This is the cover that the hand presses on a self-inking stamp; it slides 25.3 mm down over a frame. Datum: desk level at the centre, hood at rest.

- Frame: two legs with bowed outer faces at x ±38, 30 mm wide, up to z 50; a 10 mm wide post on each goes on to z 56.
- Yoke to push and stay joined to: top at z 82, 19 mm wide and 10 mm deep in the middle. Its arms, 7.5 mm wide, go down at x ±32.6 to 36.1.
- Two 7 mm push buttons, axes at z 38.5, one in each end. Two springy leaves on each hold it in the hood and push it outward; their tips, 12.8 mm to either side of the axis, need seats in the hood.
- Ink tray, 62 mm wide, z 34 to 41.5: pushed from behind, it leaves at the front with the hood 3 mm down.
- On top: a 58 x 22 x 0.3 mm card under a clear cover, whose four snaps catch at x ±32.4, y ±8, z 78.
- Push: 120 N at most in the middle, 50 N up to 30 mm off centre.
- Envelope: 100 x 45 x 100 mm. 200,000 a year.

A moulded ABS shell with 1.4 mm walls tapers from about 84 x 37 mm at the rim towards the top, so it leaves the mould. The rim is at z 26.5 and stays 1.2 mm off the desk at full stroke.

- Thin ribs with narrow crests run on legs and posts, with 0.15 mm of play a side along the stamp. Across it, the draft makes the play uneven. They guide over 28 mm, which locks only 40 mm off centre at a friction of 0.35.
- Cross ribs at x ±33 press on the yoke right above its arms, so the push doesn't bend the bridge. They also catch the cover's snaps.
- Two hooks, 8 mm wide with 0.7 mm barbs, snap under the yoke. An opening above each barb lets the mould form it without a lifter.
- Front and back are cut out 65 mm wide up to z 47.5. With the hood 3 mm down, that is 3 mm above the tray.
- Only the 7.2 mm button holes need slides.

CAD program (FreeCAD, mm):

```python
"""Hood."""

import math

import FreeCAD as App
import Part
from FreeCAD import Vector

SIDES = (-1, 1)
PLAY = 0.2  # running clearance between mouldings
DRAFT = 0.6
WALL = 1.6
LEAD_IN = 0.4
THROUGH = 120
DIE_L = 58
DIE_W = 22
PAD_Z = 34.1
INK_Z = PAD_Z + 0.7  # the die's face at rest; the play of tray and axle leaves it 0.4 deep in the pad
AXLE_Z, REACH = 29.7, 0.7  # axle at rest, and how far the die can go below the feet
STROKE = 2 * AXLE_Z - INK_Z + REACH
LEG_X, LEG_T, LEG_W, LEG_BULGE, LEG_EDGE = 34.6, 6.8, 30, 2.3, 1
LEG_OUT = LEG_X + LEG_T / 2
FRAME_W, BOW = 32, 1.2
FRAME_TOP, POST_TOP, POST_W = 50, 56, 10  # a post on each leg lengthens the hood's guide
HOOD_ROWS = (26, 84.4, 37), (58.5, 82.6, 36.4), (91, 78.5, 35.8)  # height, length, width
HOOD_BULGE, HOOD_CORNER, HOOD_EDGE = 2.5, 6.5, 6
HOOD_T = 1.4
HEIGHT, ARCH_R = 90.8, 150
RIM_Z, RIM_R, RIM_EDGE = 26.5, 75, 0.6
CUTOUT_L, CUTOUT_TOP, CUTOUT_R = 65, 47.5, 1.5  # the same at the back
GUIDE_T, GUIDE_LAND, GUIDE_PLAY = 0.9, 0.3, 0.15  # guide ribs, their flat crests, and their play a side
CORNER_RIB = 36.6, 12.5  # the slanted ribs at the corners are also the seats of the buttons' leaves
WINDOW_X, WINDOW_T, SEAM = 32.2, 1.3, 0.1
WINDOW_SWEEP = (-31.8, 76.1), (7, 82.5), (32, 80)  # lower edge: left, crown, right; the same at the back
WINDOW_CORNERS = 5.5, 3.5
NAIL_R, NAIL_Z = 10, 80  # nail notch under the window's back edge
CARD_Z = 86.1
CARD_L = DIE_L
CARD_W = DIE_W
CARD_R = 1
RECESS = WINDOW_T + SEAM
TAB_X, TAB_Y, TAB_W, TAB_T = WINDOW_X - 0.8, 8, 3, 1.1  # the window's snaps
CATCH_Z, CATCH_T = 78, 1.3  # cross ribs
HOOK_W, HOOK_T, HOOK_BARB, HOOK_LAND, HOOK_L = 8, 1.2, 0.7, 0.4, 2.4  # the hood's snaps on the yoke
YOKE_TOP = 82
YOKE_W = 19
YOKE_H = 10
HOOK_Z = YOKE_TOP - YOKE_H - PLAY
ARM_W = 7.5
BUTTON_Z = 38.5
BUTTON_D = 7

ORIGIN = Vector(0, 0, 0)
X_AXIS, Y_AXIS, Z_AXIS = Vector(1, 0, 0), Vector(0, 1, 0), Vector(0, 0, 1)


def polygon(points):
    """A closed outline through the points."""
    return Part.makePolygon(points + points[:1])


def rectangle(length, width, x=0, y=0, z=0):
    """A level rectangle centred on a point."""
    a, b = length / 2, width / 2
    return polygon([Vector(x - a, y - b, z), Vector(x + a, y - b, z),
                    Vector(x + a, y + b, z), Vector(x - a, y + b, z)])


def flare(outline, height, angle):
    """A prism on the outline that widens towards its far end, with sharp corners."""
    growth = abs(height) * math.tan(math.radians(angle))
    end = outline.makeOffset2D(growth, join=2).Wires[0].translated(Vector(0, 0, height))
    return Part.makeLoft([outline, end], True, True)


def cushion(length, width, end_bulge, side_bulge, corner, inset=0):
    """An outline of four arcs with round corners, or the outline that lies so far inside it."""
    x, y = length / 2 - end_bulge, width / 2 - side_bulge
    end_r = (y ** 2 + end_bulge ** 2) / (2 * end_bulge)
    side_r = (x ** 2 + side_bulge ** 2) / (2 * side_bulge)
    end = Vector(length / 2 - end_r, 0, 0)
    side = Vector(0, width / 2 - side_r, 0)

    # The corner's arc touches the end's arc and the side's arc from within
    way = side - end
    gap = way.Length
    way.normalize()
    along = ((end_r - corner) ** 2 - (side_r - corner) ** 2 + gap ** 2) / (2 * gap)
    across = math.sqrt((end_r - corner) ** 2 - along ** 2)
    centre = end + way * along + Vector(-way.y, way.x, 0) * across
    to_end = (centre - end).normalize()
    to_side = (centre - side).normalize()
    radius = corner - inset
    p = centre + to_end * radius
    m = centre + (to_end + to_side).normalize() * radius
    q = centre + to_side * radius

    half = [
        (Vector(p.x, -p.y, 0), Vector(length / 2 - inset, 0, 0), p),
        (p, m, q),
        (q, Vector(0, width / 2 - inset, 0), Vector(-q.x, q.y, 0)),
        (Vector(-q.x, q.y, 0), Vector(-m.x, m.y, 0), Vector(-p.x, p.y, 0)),
    ]
    return Part.Wire([Part.Arc(*[v * s for v in arc]).toShape() for s in (1, -1) for arc in half])


def leg_plan(grow=0):
    return cushion(LEG_T + 2 * grow, LEG_W + 2 * grow, LEG_BULGE, 0.2, LEG_EDGE + grow)


def legs_plan(grow=0):
    return Part.makeCompound(
        [Part.Face(leg_plan(grow).translated(Vector(s * LEG_X, 0, 0))) for s in SIDES]
    )


def plate(length, width, thickness, corner, flare_angle):
    core = rectangle(length - 2 * corner, width - 2 * corner)
    return flare(core.makeOffset2D(corner).Wires[0], thickness, flare_angle)


def hood_form(inset=0):
    """The hood's outer body, or the body that lies so far inside it."""
    rows = []
    for z, length, width in HOOD_ROWS:
        outline = cushion(length, width, HOOD_BULGE, BOW, HOOD_CORNER, inset)
        rows.append(outline.translated(Vector(0, 0, z)))
    arch = Part.makeCylinder(
        ARCH_R - inset, THROUGH, Vector(0, THROUGH / 2, HEIGHT - ARCH_R), Vector(0, -1, 0)
    )
    form = Part.makeLoft(rows, True, False, False, 8).common(arch)
    top = max(form.Faces, key=lambda face: face.CenterOfMass.z)
    return form.makeFillet(HOOD_EDGE - inset, top.Edges)


def window_zone(grow=0):
    """The window's swept outline, carried across the hood."""
    left, crown, right = [Vector(x, 0, z) for x, z in WINDOW_SWEEP]
    sweep = Part.Circle(left, crown, right)
    centre, sweep_r = sweep.Center, sweep.Radius
    sides = []
    for s, foot, radius in zip(SIDES, (left, right), WINDOW_CORNERS):
        head = Vector(s * WINDOW_X, 0, HEIGHT + 1)
        up = (head - foot).normalize()
        out = Vector(s * up.z, 0, -s * up.x)
        # The corner's arc touches the side and the sweep
        start = foot - out * radius - centre
        rise = start.dot(up)
        climb = math.sqrt(rise ** 2 - start.dot(start) + (sweep_r + radius) ** 2) - rise
        middle = centre + start + up * climb
        down = (centre - middle).normalize()
        reach = radius + grow
        sides.append((
            head + out * grow,
            middle + out * reach,
            middle + (out + down).normalize() * reach,
            middle + down * reach,
        ))
    (head_l, side_l, mid_l, foot_l), (head_r, side_r, mid_r, foot_r) = sides
    crown = centre + (crown - centre).normalize() * (sweep_r - grow)
    outline = Part.Wire([
        Part.LineSegment(head_l, side_l).toShape(),
        Part.Arc(side_l, mid_l, foot_l).toShape(),
        Part.Arc(foot_l, crown, foot_r).toShape(),
        Part.Arc(foot_r, mid_r, side_r).toShape(),
        Part.LineSegment(side_r, head_r).toShape(),
        Part.LineSegment(head_r, head_l).toShape(),
    ])
    face = Part.Face(outline.translated(Vector(0, -THROUGH / 2, 0)))
    return face.extrude(Vector(0, THROUGH, 0))


def recess_zone(grow):
    """The window's outline, with the nail notch at the back."""
    notch = Part.makeCylinder(
        NAIL_R + grow, FRAME_W / 2, Vector(0, FRAME_W / 4, NAIL_Z + NAIL_R), Y_AXIS
    )
    return window_zone(grow).fuse(notch)


def card_pocket(grow=0):
    return plate(
        CARD_L + 2 * (PLAY + grow), CARD_W + 2 * (PLAY + grow), HEIGHT - CARD_Z, CARD_R + grow, 2
    ).translated(Vector(0, 0, CARD_Z - grow))


def hood_room(wall):
    """The inside of the hood, which steps in behind the window's recess and under the card."""
    return (
        hood_form(wall)
        .cut(recess_zone(wall).cut(hood_form(wall + RECESS)))
        .cut(card_pocket(wall))
    )


def hood_underside():
    """What lies under the hood's curved rim and in its two cut-outs."""
    rim = Part.makeCylinder(RIM_R, 2 * THROUGH, Vector(-THROUGH, 0, RIM_Z + RIM_R), X_AXIS)
    under = Part.makeBox(
        2 * THROUGH, THROUGH, 2 * CUTOUT_TOP, Vector(-THROUGH, -THROUGH / 2, -CUTOUT_TOP)
    ).cut(rim)
    foot = CUTOUT_L / 2
    top = foot - (CUTOUT_TOP - RIM_Z + 1) * math.tan(math.radians(DRAFT))
    outline = polygon([
        Vector(x, -THROUGH / 2, z)
        for x, z in ((-foot, RIM_Z - 1), (foot, RIM_Z - 1), (top, CUTOUT_TOP), (-top, CUTOUT_TOP))
    ])
    cutout = Part.Face(outline).extrude(Vector(0, THROUGH, 0))
    corners = [
        e for e in cutout.Edges
        if e.BoundBox.YLength > THROUGH / 2 and e.CenterOfMass.z > CUTOUT_TOP - 0.1
    ]
    return under.fuse(cutout.makeFillet(CUTOUT_R, corners))


def hood_ribs():
    """Guide ribs, cross ribs that centre the yoke and catch the window, and two hooks under the yoke."""
    guides = []
    for start, way, length in (((*CORNER_RIB, RIM_Z), 45, 4), ((LEG_OUT + 2 * GUIDE_PLAY, 0, BUTTON_Z), 0, 4),
                               ((LEG_X, LEG_W / 2 + GUIDE_PLAY + PLAY, RIM_Z), 90, 2)):
        outline = polygon([
            Vector(x, y, 0)
            for x, y in ((0, -GUIDE_LAND / 2), (LEAD_IN, -GUIDE_T / 2), (length, -GUIDE_T / 2),
                         (length, GUIDE_T / 2), (WALL, GUIDE_T / 2), (0, GUIDE_LAND / 2))
        ])
        guide = flare(outline, HEIGHT - start[2], 0.5)
        guides.append(guide.rotated(ORIGIN, Z_AXIS, way).translated(Vector(*start)))
    ribs = guides[0].multiFuse(guides[1:])
    ribs = ribs.fuse(ribs.mirror(ORIGIN, Y_AXIS))
    ribs = ribs.fuse(ribs.mirror(ORIGIN, X_AXIS))
    # The ribs at the ends and corners run parallel to the legs
    for top, width in (FRAME_TOP, LEG_W - 1), (POST_TOP, POST_W):
        legs = legs_plan(GUIDE_PLAY).extrude(Vector(0, 0, top + STROKE + 3 * PLAY))
        band = Part.makeBox(THROUGH, width, 2 * THROUGH, Vector(-THROUGH / 2, -width / 2, -THROUGH))
        ribs = ribs.cut(legs.common(band))
    for s in SIDES:
        catch = rectangle(
            CATCH_T, 2 * TAB_Y + TAB_W + 2, s * (WINDOW_X + PLAY + CATCH_T / 2), 0, CATCH_Z
        )
        ribs = ribs.fuse(flare(catch, HEIGHT - CATCH_Z, DRAFT))
    seat = rectangle(2 * WINDOW_X + 2 * CATCH_T + 1, ARM_W, z=YOKE_TOP)
    ribs = ribs.cut(flare(seat, CATCH_Z - YOKE_TOP, 20))

    y, z = YOKE_W / 2, HOOK_Z
    outline = polygon([
        Vector(-HOOK_W, a, b)
        for a, b in ((y, HEIGHT), (y, z), (y - HOOK_BARB, z), (y - HOOK_BARB, z - HOOK_LAND),
                     (y + HOOK_T - HOOK_LAND, z - HOOK_L), (y + HOOK_T, z - HOOK_L), (y + WALL, HEIGHT))
    ])
    hook = Part.Face(outline).extrude(Vector(2 * HOOK_W, 0, 0))
    sides = flare(rectangle(HOOK_W, THROUGH, z=z - HOOK_L), HEIGHT, DRAFT)
    hook = hook.common(sides)
    return ribs.fuse(hook).fuse(hook.mirror(ORIGIN, Y_AXIS)).removeSplitter()


def hook_slots():
    """An opening in the hood's top over the barb of each hook."""
    outline = rectangle(HOOK_W + 1, WALL, 0, (YOKE_W + SEAM - WALL) / 2, HOOK_Z)
    slot = flare(outline, HEIGHT - HOOK_Z, 1)
    return Part.makeCompound([slot, slot.mirror(ORIGIN, Y_AXIS)])


def on_rim(edge):
    """Whether an edge runs along the outside of the rim or of a cut-out."""
    c = edge.CenterOfMass
    return c.z < CUTOUT_TOP + 1 and (abs(c.x) > CUTOUT_L / 2 + 1 or abs(c.y) > FRAME_W / 4)


hood = hood_form().cut(hood_underside())
hood = hood.makeFillet(RIM_EDGE, [e for e in hood.Edges if on_rim(e)])
for cut in hood_room(HOOD_T).cut(hood_ribs()), recess_zone(SEAM).cut(hood_form(RECESS)), card_pocket(), hook_slots():
    hood = hood.cut(cut)
# Slots for the window's tabs; the buttons' holes run through the wall and the foot of the end rib
tab_slots = Part.makeCompound([
    flare(rectangle(2 * TAB_T, TAB_W + 1, i * TAB_X, j * TAB_Y, CATCH_Z), HEIGHT - CATCH_Z, -DRAFT)
    for i in SIDES
    for j in SIDES
])
button_holes = Part.makeCylinder(
    (BUTTON_D + PLAY) / 2, THROUGH, Vector(-THROUGH / 2, 0, BUTTON_Z), X_AXIS
)
result = hood.cut(tab_slots).cut(button_holes)
Part.show(result)
```
